Hair is what kills side brushes on a floor robot: it winds round the shaft and creeps into the gears. Design the seal that stops it.

Measure from the flat face of the gear case, z = 0, on the shaft's axis. A fixed boss of 11.6 mm diameter stands 3.2 mm out of that face. The rotating brush hub is a cup whose lip, 0.5 mm wide and 23.8 mm in outside diameter, ends at z = 2.7. A bore of 25.5 mm surrounds the whole place.

The brush turns at 150 rpm, and its drive has 40 N mm; the seal may use only a small part of that. The hub moves 0.2 mm either way along its axis, and the lip's place is that at the middle of this play. Dry dust, no oil. 100,000 seals a year.

The lip needs something soft to run in that follows its end play, at almost no torque. A rubber lip seal would drag more and needs a smooth, greased track. Felt gives way, catches hair and runs dry.

The seal is a plain ring, 25 mm outside, 12 mm inside and 3 mm thick, cut from sheet on a steel-rule die. It slips over the boss with 0.2 mm of play a side and is glued to the case's face, so it stands still while the hub turns.

At 3 mm, the felt stands 0.3 mm past the lip's edge, which sinks in by that much at the middle of its end play, and by 0.1 to 0.5 mm over the whole of it. Felt sheet can vary by more than that last 0.1 mm, and under 2.9 mm the lip could run clear, so measure the sheet before it is cut. More bite would load the drive. I expect a drag of about 4 N mm at the middle, a tenth of what the drive has. If it grows with the bite, it is about 7 N mm, a sixth, with the hub pushed right in; that is still to be tested.

The outside leaves 0.6 mm of felt beyond the lip, and 0.25 mm of room to the bore.

The part in OpenSCAD (millimetres):

```openscad
// Hair seal.

$fn = 96;

AXLE_D = 8;
FELT_T = 3;

eps = 0.01;

difference() {
    cylinder(d = 25, h = FELT_T);
    translate([0, 0, -eps])
        cylinder(d = AXLE_D + 4, h = FELT_T + 2 * eps);
}
```
